On the right side of a toy pistol there is a round amber window, with a lamp behind it. Distances are outward from the pistol's middle plane, radii from the window's axis, and angles from rearward toward up.

The shell's wall has its inner face at 15.3 mm and its outer face at 17.3 mm. The hole in it has a radius of 14.8 mm and four slots, 1.5 mm wide, which reach out to 17.9 mm at 47, 140, 219 and 230 degrees. The pistol lies on a ridge 23 mm out, so stay below 22 mm.

The window goes in from the inside before the shells are closed. Thumbs will push on it, and it must neither turn nor come out in a child's hand. Plan for 200,000 a year.

The window has to glow and stay put, so it is moulded in clear amber SAN and shaped to seat from inside. A flange of 16.4 mm radius and 1.2 mm thickness lies against the wall round the 14.8 mm hole, so the window can't be pulled outward. The overlap gives about 150 mm² for glue, and only the glue resists a push inward.

Four tabs, 1.3 mm wide, fill the wall's slots. They stop the window from turning, and their uneven spacing lets it in at one angle only.

The pane is 1.2 mm thick, hollowed from behind so that it doesn't sink. It lies 0.5 mm below a raised edge, which ends 18.8 mm from the middle plane and takes the scratches. Fifteen fine ribs, 1.7 mm apart, cross the pane. All walls taper outward, and the mould parts under the flange without slides.

The model, in build123d:

```python
"""Right window. The origin lies on its axis in the pistol's middle plane, with x to the rear and y up.

The left window is drawn first, outward along +z, and then mirrored, so that outward is -z in the result.
"""

import math
from functools import cache
from build123d import *

DRAFT = math.tan(math.radians(1))
HALF_DRAFT = math.tan(math.radians(0.6))  # ribs, bosses and bores
WALL = 2
HOUSING_W = 17.3
WINDOW_R = 14.7
WINDOW_FLANGE = 16.4
WINDOW_TOP = 18.8
WINDOW_FOOT = HOUSING_W - WALL - 1.2
WINDOW_TABS, WINDOW_TAB_R, WINDOW_TAB_W = [47, 140, 219, 230], 17.8, 1.3
WINDOW_RIBS, WINDOW_PITCH = 15, 1.7


def polar(radius, angle):
    return radius * math.cos(math.radians(angle)), radius * math.sin(math.radians(angle))


def outline(corners, inset=0, z=0):
    """A closed wire through corners (x, y) or (x, y, radius), moved in by inset: one number, or one for each side."""
    points, count = [Vector(c[0], c[1], z) for c in corners], len(corners)
    insets = inset if isinstance(inset, (list, tuple)) else [inset] * count
    ways = [(points[(k + 1) % count] - points[k]).normalized() for k in range(count)]
    hand = math.copysign(1, sum(points[k - 1].cross(points[k]).Z for k in range(count)))
    stops = []
    for k, corner in enumerate(corners):
        before, after = ways[k - 1], ways[k]
        sine = before.cross(after).Z
        point = points[k] + (after * insets[k - 1] - before * insets[k]) * (hand / sine)
        if len(corner) == 2:
            stops.append([point])
            continue
        radius = max(corner[2] - math.copysign(1, sine) * hand * insets[k], 0.1)
        half = math.acos(before.dot(after)) / 2
        reach, bulge = radius * math.tan(half), radius / math.cos(half) - radius
        stops.append([point - before * reach, point + (after - before).normalized() * bulge, point + after * reach])
    edges = []
    for k, stop in enumerate(stops):
        edges += [Edge.make_three_point_arc(*stop)] if len(stop) == 3 else []
        edges.append(Edge.make_line(stop[-1], stops[(k + 1) % count][0]))
    return Wire(edges)


def slab(corners, *levels):
    """A solid through one outline at several levels (z, inset): draft and chamfers."""
    return Solid.make_loft([outline(corners, inset, z) for z, inset in levels], ruled=True)


def drafted(corners, z0, z1, inset=0, draft=DRAFT):
    """The outline stands at z0 and narrows toward z1; a negative draft widens it."""
    return slab(corners, (z0, inset), (z1, inset + abs(z1 - z0) * draft))


def oblong(x0, x1, y0, y1, radius=None):
    return [(x, y, radius) if radius else (x, y) for x, y in ((x0, y0), (x1, y0), (x1, y1), (x0, y1))]


def slot(at, length, width, angle=0):
    cos, sin = polar(1, angle)
    return [(at[0] + x * cos - y * sin, at[1] + x * sin + y * cos, r) for x, y, r in oblong(-length / 2, length / 2, -width / 2, width / 2, 0.45 * width)]


def peg(at, diameter, z0, z1, draft=HALF_DRAFT):
    """A round pin of that diameter at z0, which narrows toward z1; a negative draft widens it."""
    plane = Plane((*at, z0), x_dir=(1, 0, 0), z_dir=(0, 0, z1 - z0))
    if not draft:
        return Solid.make_cylinder(diameter / 2, abs(z1 - z0), plane)
    return Solid.make_cone(diameter / 2, diameter / 2 - abs(z1 - z0) * draft, abs(z1 - z0), plane)


def window_form(play=0):
    """The window's outline with its four tabs, as it stands in the shell's wall."""
    foot, draft = WINDOW_FOOT, DRAFT * (not play)
    tabs = [drafted(slot(polar(WINDOW_TAB_R - 2.5, a), 5, WINDOW_TAB_W, a), foot, WINDOW_TOP - 0.3, -play, draft) for a in WINDOW_TABS]
    return peg((0, 0), 2 * (WINDOW_R + play), foot, WINDOW_TOP, draft).fuse(*tabs)


def window_room():
    return peg((0, 0), 2 * (WINDOW_R - 1.3), WINDOW_FOOT, WINDOW_TOP - 1.7, 2 * DRAFT)


@cache
def make_left_window():
    inner, face = WINDOW_R - 1.7, WINDOW_TOP - 0.5
    with BuildPart() as part:
        add(window_form())
        add(peg((0, 0), 2 * WINDOW_FLANGE, WINDOW_FOOT, HOUSING_W - WALL, DRAFT))
        add(peg((0, 0), 2 * inner, face, WINDOW_TOP, -0.5), mode=Mode.SUBTRACT)
        with BuildPart(mode=Mode.PRIVATE) as ribs:
            with Locations((0, 0, face - 0.6)), GridLocations(WINDOW_PITCH, 1, WINDOW_RIBS, 1):
                Cylinder(WINDOW_PITCH / 2 - 0.02, 2 * WINDOW_R, rotation=(90, 0, 0))
            add(peg((0, 0), 2 * inner + 1, face - 0.4, WINDOW_TOP, 0), mode=Mode.INTERSECT)
        add(ribs.part)
        add(window_room(), mode=Mode.SUBTRACT)
    return part.part


with BuildPart() as part:
    add(make_left_window())
    mirror(about=Plane.XY, mode=Mode.REPLACE)

result = part.part
```
